Between shin and foot of an artificial leg, this part carries every step and lets a ring of strain gauges 10 mm wide read the bending, 173 N m at toe-off. Heights count from the centre of the foot's 25 mm radius dome. Its pyramid is 16 mm wide at z = 35, undercut 8°, with corners that taper from 20 mm diameter at z = 24 to 17.4 at the top; four M8 set screws press on its faces at z = 30, 7.3 mm from the axis, and hold tilts up to 7°. The shin clamps a 34 mm tube from z = 67 to 108. A cover with a 38.3 mm bore and a 1.6 mm floor rests on the part at z = 45. The walking direction lies midway between two set screws, and the gauges' lead must run up inside. Sweat and rain occur; 4,000 a year.

The gauges want strain and the leg wants strength. 7075-T6 gives both: at equal stress it strains about 1.6 times as much as titanium. With a 34 mm outside and a 26 mm bore, 173 N m makes about 69 MPa, or nearly 1000 microstrain.

Tube and receiver are turned in one, as a bonded joint would reach under the gauges and disturb them. The same 26 mm bore runs right through, and clears the pyramid's corners at 7° of tilt.

The receiver is 52 mm across, so the M8 screws have 13 mm of aluminium thread. A 38 mm step centres the cover. Above it a 10 mm radius leads into the tube and ends at z = 54, where the gauges begin; they end at 64, short of the clamp.

The 7 mm hole for the lead lies at the side, where walking bends the tube least.

Bare 7075-T6 pits in sweat and rain, and cracks can grow from the pits with every step. So the tube is anodised about 0.01 mm thick, bore and threads too, with only the outside masked from z = 54 to 64, where the gauges are bonded. Their sealant laps 2 mm onto the layer above and below. The layer adds about 0.01 mm to the tube's 33.96 mm, which still enters the 34 mm clamp. It is brittle, and can cost a third of the alloy's fatigue strength of about 159 MPa; the 106 MPa left still clear the 69.

The part in FreeCAD (millimetres):

```python
"""Sensor tube. Turned in one with its receiver: a bonded spigot would reach under the gauges"""

import FreeCAD as App
import Part
from FreeCAD import Vector
from math import cos, radians, sin, sqrt, tan

SHIN = 323  # from the centre of the foot's dome up to the knee axis, from which FRAME_END, TUBE_END and GAUGE_Z count
DOME_R = 25
PYRAMID_TOP = 35
PYRAMID_W = 16
UNDERCUT = 8
SEAT_D = 31
RECEIVER_BORE = 26
SET_SCREW_Z = 30
TUBE_D = 34  # trade 34 mm tube
FRAME_END = -219
FRAME_FLOOR = 7
TUBE_END = -278
TUBE_STEP = (38, 3)
TUBE_ROOT_R = 10
GAUGE_Z = -264  # the outside is masked 5 mm to each side of this when the tube is anodised
ANKLE_RECEIVER_D, ANKLE_CLOCK = 52, 45


def polar(r, angle):
    return r * cos(radians(angle)), r * sin(radians(angle))


def on_dome(d):
    return sqrt(DOME_R**2 - d * d / 4)


SEAT_Z = on_dome(SEAT_D)
FACE_R = PYRAMID_W / 2 - (PYRAMID_TOP - SET_SCREW_Z) * tan(radians(UNDERCUT))
CLAMP_TOP = FRAME_END + FRAME_FLOOR
TUBE_TOP = CLAMP_TOP - 3


def turned(profile):
    """Revolves a closed loop of (diameter, z) points about Z; a third number is the radius of the arc that leads to the point."""
    edges = []
    for a, b in zip(profile, profile[1:] + profile[:1]):
        start, end = Vector(a[0] / 2, 0, a[1]), Vector(b[0] / 2, 0, b[1])
        if len(b) > 2:
            # the arc bulges to the left of its chord
            chord = end - start
            sagitta = b[2] - sqrt(b[2]**2 - chord.Length**2 / 4)
            left = Vector(-chord.z, 0, chord.x).normalize()
            edges.append(Part.Arc(start, (start + end) * 0.5 + left * sagitta, end).toShape())
        else:
            edges.append(Part.LineSegment(start, end).toShape())
    return Part.Face(Part.Wire(edges)).revolve(Vector(0, 0, 0), Vector(0, 0, 1), 360)


def set_screw_holes(d):
    reach = d / 2 + 1 - FACE_R
    holes = []
    for a in range(0, 360, 90):
        # out of each pyramid face
        out = Vector(*polar(cos(radians(UNDERCUT)), a), -sin(radians(UNDERCUT)))
        face = Vector(*polar(FACE_R, a), SET_SCREW_Z)
        holes.append(Part.makeCylinder(8 / 2, reach - 1.5, face + out * 1.5, out))
    return holes


TUBE_SHOULDER, TUBE_L = SHIN + TUBE_END, SHIN + TUBE_TOP  # from the foot's dome
TUBE_ROOT_L = sqrt(TUBE_ROOT_R**2 - (TUBE_ROOT_R - (TUBE_STEP[0] - TUBE_D) / 2) ** 2)  # the root's radius runs out below the gauges
TUBE_OUTSIDE = [(ANKLE_RECEIVER_D - 4, SEAT_Z), (ANKLE_RECEIVER_D, SEAT_Z + 2), (ANKLE_RECEIVER_D, TUBE_SHOULDER - 0.5), (ANKLE_RECEIVER_D - 1, TUBE_SHOULDER),
                (TUBE_STEP[0] - 0.04, TUBE_SHOULDER), (TUBE_STEP[0] - 0.04, TUBE_SHOULDER + TUBE_STEP[1]), (TUBE_D - 0.04, TUBE_SHOULDER + TUBE_STEP[1] + TUBE_ROOT_L, TUBE_ROOT_R),
                (TUBE_D - 0.04, TUBE_L - 0.5), (TUBE_D - 1, TUBE_L)]
TUBE_INSIDE = [(RECEIVER_BORE, TUBE_L), (RECEIVER_BORE, on_dome(RECEIVER_BORE)), (SEAT_D, SEAT_Z, DOME_R)]  # the receiver's bore runs right through
TUBE_HOLE = Part.makeCylinder(7 / 2, (TUBE_D - RECEIVER_BORE) / 2 + 2, Vector(*polar(TUBE_D / 2, -ANKLE_CLOCK), SHIN + GAUGE_Z),
                              Vector(*polar(-1, -ANKLE_CLOCK), 0))  # at the side, where walking bends it least

tube = turned(TUBE_OUTSIDE + TUBE_INSIDE)
for hole in [TUBE_HOLE, *set_screw_holes(ANKLE_RECEIVER_D)]:
    tube = tube.cut(hole)

result = tube
Part.show(result)
```
